A soft seal, 2 mm thick, covers the top and outer end of each sliding jaw in a gripper. It needs a stiff core, or its long tongue would curl. Design that core.

Measure from the edge where the jaw's top meets its end face (a 0.8 mm chamfer breaks it):

- The tongue runs 54.3 mm back along the top.
- A finger pad 20 mm wide stands on the top, from 38 mm back right to the end, and overhangs the end by 2 mm from 1 mm above the top.
- The jaw runs in a slot 32.5 mm wide, with its floor 24.5 mm down.
- Rails narrow the slot to 20 mm, centred 11 mm down. They are 6.8 mm high at their tips and 14 mm at the walls.
- One M3 countersunk screw enters the end face 18 mm down.
- The seal's lip must stay free to bend along walls, rails and floor.
- Greased steel jaw, coolant spray outside; 900 a year.

A flat tongue and an end plate at right angles suggest one piece of sheet with a single bend. I laser-cut it from 1 mm DC01, half the seal's thickness, and phosphate it as a key for the moulded seal. Carbon steel also makes no galvanic pair with the jaw.

The edge stays 2.3 mm inside the slot's walls, floor and rails, so only soft material reaches them. That makes the frame 27.9 mm wide, with a waist of 15.4 mm between the rails. The tongue stops 2.6 mm short of the seal's tip, which stays flexible.

A window 21.2 mm wide clears the pad and runs on through the bend. Only two strips, each 3.35 mm wide, are therefore bent, at an inside radius of 1 mm. The screw hole is countersunk in the steel, so the head clamps metal and doesn't sink into the seal.

CAD program (FreeCAD, mm):

```python
"""Seal carrier. A bent frame round the pad, with a plate over the jaw's end.

x points out along the jaw and z up; the edge from which the brief measures lies at x = 64, z = 112.
"""

import math

import FreeCAD as App
import Part
from FreeCAD import Vector

SLOT_W, FLOOR_Z = 32.5, 87.5
RAIL_Z = 101
RAIL_H = 14
RAIL_TIP = 10
FLANK = 30
SHOULDER_Z = 112
JAW_END = 64
PAD_W = 20
PAD_FROM = 26
SEAL_T, SEAL_FROM, SEAL_SCREW_Z = 2, 9.7, 94
CARRIER_T, CARRIER_BEND, CARRIER_IN, CARRIER_WINDOW_Z, SKIN = 1, 1, 2.3, 110.3, 0.6  # the steel in the seal, and the TPU over its edges
FLAP_L = 2
PAD_END = JAW_END + SEAL_T


def rail_half(y, play=0):
    """Half the height of a rail's trapezoid at y from the middle of the slot."""
    flank = math.radians(FLANK)
    return RAIL_H / 2 - (SLOT_W / 2 - y) * math.tan(flank) + play / math.cos(flank)


SEAL_TOP, SEAL_WINDOW = SHOULDER_Z + SEAL_T, PAD_FROM - SEAL_T - 0.2
CARRIER_FROM = SEAL_FROM + FLAP_L + SKIN
HOLE_R = 3.6 / 2
SINK_R = (6.72 - 2 * (SEAL_T - CARRIER_T)) / 2  # the head bears on steel


def slot_section(gap, top=SEAL_TOP):
    """The corners (y, z) of the way between the slot's floor, walls and rails, so far inside them."""
    wall, tip = SLOT_W / 2 - gap, RAIL_TIP - gap
    half = [(wall, FLOOR_Z + gap), *[(y, RAIL_Z + way * rail_half(y, gap)) for y, way in ((wall, -1), (tip, -1), (tip, 1), (wall, 1))], (wall, top)]
    return half + [(-y, z) for y, z in half[::-1]]


outer_x, outer_z = JAW_END + CARRIER_T, SHOULDER_Z + CARRIER_T
bend_x, bend_z = JAW_END - CARRIER_BEND, SHOULDER_Z - CARRIER_BEND


def at(x, z):
    """A point of the side profile."""
    return Vector(x, -SLOT_W / 2, z)


def bend(r):
    """A quarter circle about the bend's centre, from the top down to the end."""
    mid = r * math.sqrt(0.5)
    return Part.Arc(at(bend_x, bend_z + r), at(bend_x + mid, bend_z + mid), at(bend_x + r, bend_z)).toShape()


side = Part.Wire([
    Part.makeLine(at(CARRIER_FROM, SHOULDER_Z), at(bend_x, SHOULDER_Z)),
    bend(CARRIER_BEND),
    Part.makeLine(at(JAW_END, bend_z), at(JAW_END, FLOOR_Z)),
    Part.makeLine(at(JAW_END, FLOOR_Z), at(outer_x, FLOOR_Z)),
    Part.makeLine(at(outer_x, FLOOR_Z), at(outer_x, bend_z)),
    bend(CARRIER_BEND + CARRIER_T),
    Part.makeLine(at(bend_x, outer_z), at(CARRIER_FROM, outer_z)),
    Part.makeLine(at(CARRIER_FROM, outer_z), at(CARRIER_FROM, SHOULDER_Z)),
])
carrier = Part.Face(side).extrude(Vector(0, SLOT_W, 0))

corners = [Vector(0, y, z) for y, z in slot_section(CARRIER_IN)]
across_slot = Part.Face(Part.makePolygon(corners + corners[:1]))
carrier = carrier.common(across_slot.extrude(Vector(PAD_END, 0, 0)))

window_w = PAD_W + 2 * SKIN
window = Part.makeBox(PAD_END, window_w, 5, Vector(SEAL_WINDOW - SKIN, -window_w / 2, CARRIER_WINDOW_Z))
carrier = carrier.cut(window)

mouth, inward = Vector(outer_x, 0, SEAL_SCREW_Z), Vector(-1, 0, 0)
screw_hole = Part.makeCylinder(HOLE_R, 2 * CARRIER_T, mouth, inward)
countersink = Part.makeCone(SINK_R, HOLE_R, SINK_R - HOLE_R, mouth, inward)
carrier = carrier.cut(screw_hole.fuse(countersink))

result = carrier.removeSplitter()
Part.show(result)
```
